- Outer cover of a show robot's left foot. It hides wheels, battery and chassis, and is lowered over them before the leg is bolted on.
- Datum: floor under the leg's centre; x toward the other foot, y forward, z up.
- Chassis: x -85.1 to 75.1, y -165 to 215, top at z 138. M4 threads in its inner wall at y -120 and 190, z 90.
- Leg: its base, 134 (x) × 140 (y), stands on the chassis. Its skin, 140 × 150, starts at z 145.5.
- Motor hood on the outer wall: it covers y -12 to 134 up to z 96, with M4 screws at y -20 and 142, z 38 and 80. The motor passes through the wall beneath it.
- Two ties meet the inner wall, each 50 wide, at y -141 and -68, up to z 42.
- M5 skid screws pass the outer wall at y -156, -136, 186 and 206, z 38.
- Indoor floors, uneven by 3 mm. Hands and shoes touch it.
- Five a year.

The cover only has to hide the foot and survive knocks, since the chassis behind it carries the load. I fold it from 0.91 mm aluminium as a box open below. At five a year a laser and a brake do it without a special die.

The side walls lie flat against the chassis, so the screws clamp metal on metal. The lower edge stays 10 mm off the floor. The top is at 145, 0.5 mm under the leg's skin.

The top has an opening of 137 × 144 mm: the leg's base passes with 1.5 to 2 mm to spare, and the leg's skin hides the edge. Notches for the ties and the motor run out through the lower edge; closed windows would stop the cover from being lowered over them. Heel and toe walls lap over the ends of the sides, so the joints don't show from front or back. Edges are broken by 0.2 mm for the hands that touch them.

The model, in build123d:

```python
"""Left foot cover."""

import math
from build123d import *

SKIN, PLATE, HEAVY = 0.91, 1.9, 3.04  # aluminium 5052
BEND = {SKIN: 1, PLATE: 2.5, HEAVY: 4}  # inside radius
CORNER = {t: r + t for t, r in BEND.items()}  # outside radius
RELIEF = 1  # a corner's notch reaches this far past the bend
SEAM = 0.3  # gap between two flanges
EDGE_BREAK = 0.2  # brushed onto the cut edges of large sheets that a hand meets; small ones are tumbled
CLEAR = {2: 2.4, 3: 3.4, 4: 4.5, 5: 5.5, 6: 6.6}
WAYS = {"+X": (1, 0, 0), "-X": (-1, 0, 0), "+Y": (0, 1, 0), "-Y": (0, -1, 0), "+Z": (0, 0, 1), "-Z": (0, 0, -1)}


def at(x, y, z, out="+Z"):
    """The seat of a fastener, with its head toward out."""
    return Plane((x, y, z), z_dir=WAYS.get(out, out)).location


def span(size, middle=0):
    return middle - size / 2, middle + size / 2


HEEL_Y = -170
SKIRT = 10
FOOT_TOP = 145
TOE_Y = 220  # far enough ahead of the drive wheels to carry a skid
FOOT_L, FOOT_MID = TOE_Y - HEEL_Y, (TOE_Y + HEEL_Y) / 2
FOOT_IN, FOOT_OUT = -76, 86
HOOD_Y = (-12, 134)
HOOD_Z = (18, 96)
HOOD_FOOT = 16
TIE_Y = (-141, -68)
TIE_W = 50
TIE_TOP = 42
SKID_L = 44
SKID_Y, SKID_SCREW_Z, SKID_PITCH = (HEEL_Y + SKID_L / 2 + 2, TOE_Y - SKID_L / 2 - 2), 38, 20
SKID_SCREWS = [at(FOOT_OUT, y, SKID_SCREW_Z, "+X") for middle in SKID_Y for y in span(SKID_PITCH, middle)]
HOOD_SCREWS = [at(FOOT_OUT + SKIN, y, z, "+X") for y in (HOOD_Y[0] - HOOD_FOOT / 2, HOOD_Y[1] + HOOD_FOOT / 2) for z in (38, 80)]
COVER_SCREWS = [at(FOOT_IN, y, 90, "-X") for y in (-120, 190)]
CLEAT_L = 134
CLEAT_REACH = 70


def strip(t, *path):
    """The section of a sheet that is bent along a path of corners; the metal lies on the left. A third number is a rolled radius."""
    points = [Vector(*corner[:2]) for corner in path]
    ways = [(b - a).normalized() for a, b in zip(points, points[1:])]
    left = [Vector(-way.Y, way.X) for way in ways]
    with BuildSketch() as sketch:
        with BuildLine():
            for depth in (0, t):
                here = points[0] + left[0] * depth
                for k in range(1, len(points) - 1):
                    turn = math.atan2(ways[k - 1].cross(ways[k]).Z, ways[k - 1].dot(ways[k]))
                    radius = path[k][2] if len(path[k]) > 2 else CORNER[t] if turn > 0 else BEND[t]
                    back = radius * math.tan(abs(turn) / 2)
                    start = points[k] - ways[k - 1] * back + left[k - 1] * depth
                    if (start - here).length > 1e-6:
                        Line(here, start)
                    here = points[k] + ways[k] * back + left[k] * depth
                    TangentArc(start, here, tangent=ways[k - 1])
                Line(here, points[-1] + left[-1] * depth)
            for k in (0, -1):
                Line(points[k], points[k] + left[k] * t)
        make_face()
    return sketch.sketch


def break_edges(sheet, size, t=SKIN, shortest=0):
    """Chamfers a sheet's outline, windows and slots on both faces, but not its round holes. Size 0 leaves it as the laser cuts it."""
    if size:
        normals = {}
        for face in sheet.faces():
            for edge in face.edges():
                if not edge.is_closed and edge.length > shortest and abs(edge.length - t) > 0.001:
                    normals.setdefault(edge, []).append(face.normal_at(edge @ 0.5))
        chamfer([edge for edge, (one, other) in normals.items() if one.dot(other) < 0.5], size)


def slab(xs, ys, zs, mode=Mode.ADD):
    with Locations((sum(xs) / 2, sum(ys) / 2, sum(zs) / 2)):
        Box(*(abs(b - a) for a, b in (xs, ys, zs)), mode=mode)


def drill(seats, d, depth=8):
    with Locations(*seats):
        Cylinder(d / 2, 2 * depth, mode=Mode.SUBTRACT)


def make_right_foot_cover(edge_break=EDGE_BREAK):
    width, middle, edge = FOOT_OUT - FOOT_IN, (FOOT_IN + FOOT_OUT) / 2, CORNER[SKIN] + RELIEF
    wall = (SKIRT, FOOT_TOP - CORNER[SKIN] - RELIEF)
    with BuildPart() as cover:
        extrude(Plane.XZ.offset(-FOOT_MID) * strip(SKIN, (FOOT_OUT, SKIRT), (FOOT_OUT, FOOT_TOP), (FOOT_IN, FOOT_TOP), (FOOT_IN, SKIRT)), FOOT_L / 2 - edge, both=True)
        extrude(Plane.YZ.offset(middle) * strip(SKIN, (TOE_Y, SKIRT), (TOE_Y, FOOT_TOP), (HEEL_Y, FOOT_TOP), (HEEL_Y, SKIRT)), width / 2 - edge, both=True)
        for s in (1, -1):  # heel and toe lap over the ends of the sides
            slab((FOOT_IN, FOOT_OUT), span(SKIN, FOOT_MID + s * (FOOT_L - SKIN) / 2), wall)
            slab(span(SKIN, middle + s * (width - SKIN) / 2), span(FOOT_L - 2 * (SKIN + SEAM), FOOT_MID), wall)
        slab(span(CLEAT_L + 3), span(2 * CLEAT_REACH + 4), span(4, FOOT_TOP), Mode.SUBTRACT)  # under the leg
        slab(span(4, FOOT_OUT), (HOOD_Y[0] + 4, HOOD_Y[1] - 4), (0, HOOD_Z[1] - 6), Mode.SUBTRACT)  # under the hood
        slab(span(4, FOOT_IN), (HEEL_Y + SKIN + 0.1, TIE_Y[0] + TIE_W / 2 + 0.5), (0, TIE_TOP + 0.5), Mode.SUBTRACT)
        slab(span(4, FOOT_IN), span(TIE_W + 1, TIE_Y[1]), (0, TIE_TOP + 0.5), Mode.SUBTRACT)
        drill(HOOD_SCREWS + COVER_SCREWS, CLEAR[4])
        drill(SKID_SCREWS, CLEAR[5])
        break_edges(cover, edge_break)
    return cover.part


edge_break = EDGE_BREAK
part = make_right_foot_cover(edge_break)

with BuildPart() as other:
    add(part)
    mirror(about=Plane.YZ, mode=Mode.REPLACE)

result = other.part
```
